- Softens the retracted end stop of a small electric slide.
- It sits in the rear end of the steel table: a 5 mm hole, 4.5 mm deep, centred 5.8 mm below the table's top. The end face is 12 mm high.
- It meets the rear cover, on a land 5 mm wide between two pockets. Contact must come when table and cover are 2.5 mm apart.
- Contact is slow, at up to 150 N of thrust.
- The user pulls it out by hand for precise homing on metal stops, and pushes it back afterwards.
- Grease from the guide nearby; 0 to 60 °C.
- 3,000 a year.

Guide grease rules out natural rubber, so the buffer is nitrile, pressed in a mould that parts under the head.

The head is 2.5 mm high, which sets the point of contact. At 7.5 mm across it stays within the table's end face, spans the 5 mm land and gives fingers something to pull. Its rounded rim makes contact start softly. Flattened on the land by 150 N, it sees about 4 MPa.

No glue or screw is wanted, as it must come out by hand. The stem is 5.6 mm in a 5 mm hole and grips by its squeeze. Its end tapers to start easily. It is 3.5 mm long, a full millimetre less than the hole is deep, because rubber keeps its volume: in the hole the stem grows by about a sixth, to some 4.1 mm, and stays clear of the bottom. A 4 mm stem would grow to some 4.7 mm and bottom just before the head seats.

A tight stem in a blind hole would trap air and creep out again. A flat along one side of the stem lets that air escape.

CAD program (CadQuery, mm):

```python
"""End buffer. Origin: under the head."""

import cadquery as cq

YOKE_T = 10
YOKE_GAP = 4
FRONT_T = 8
HOUSING_L = 184
FRONT_AT = YOKE_T + YOKE_GAP
HOUSING_AT = FRONT_AT + FRONT_T
REAR_AT = HOUSING_AT + HOUSING_L
TABLE_L = 193.5
BUFFER_D = 7.5
BUFFER_H = REAR_AT - YOKE_T - TABLE_L
BUFFER_STEM_D, BUFFER_STEM_L, BUFFER_GRIP, BUFFER_FLAT = 5, 3.5, 0.6, 2.1  # squeezed in its hole, the stem grows to 4.1 long


stem, head = (BUFFER_STEM_D + BUFFER_GRIP) / 2, BUFFER_D / 2
buffer = (
    cq.Workplane("XZ")
    .polyline([(0, -BUFFER_STEM_L), (stem - 0.5, -BUFFER_STEM_L), (stem, 1 - BUFFER_STEM_L), (stem, 0), (head, 0), (head, BUFFER_H), (0, BUFFER_H)])
    .close()
    .revolve(360, (0, 0, 0), (0, 1, 0))
    .faces(">Z")
    .edges()
    .fillet(1.8)
)
# a flat on the stem lets the air out of the pocket
flat = (
    cq.Workplane("XY")
    .box(BUFFER_D, BUFFER_D, BUFFER_STEM_L, centered=(True, False, False))
    .translate((0, -BUFFER_FLAT - BUFFER_D, -BUFFER_STEM_L))
)

result = buffer.cut(flat)
```
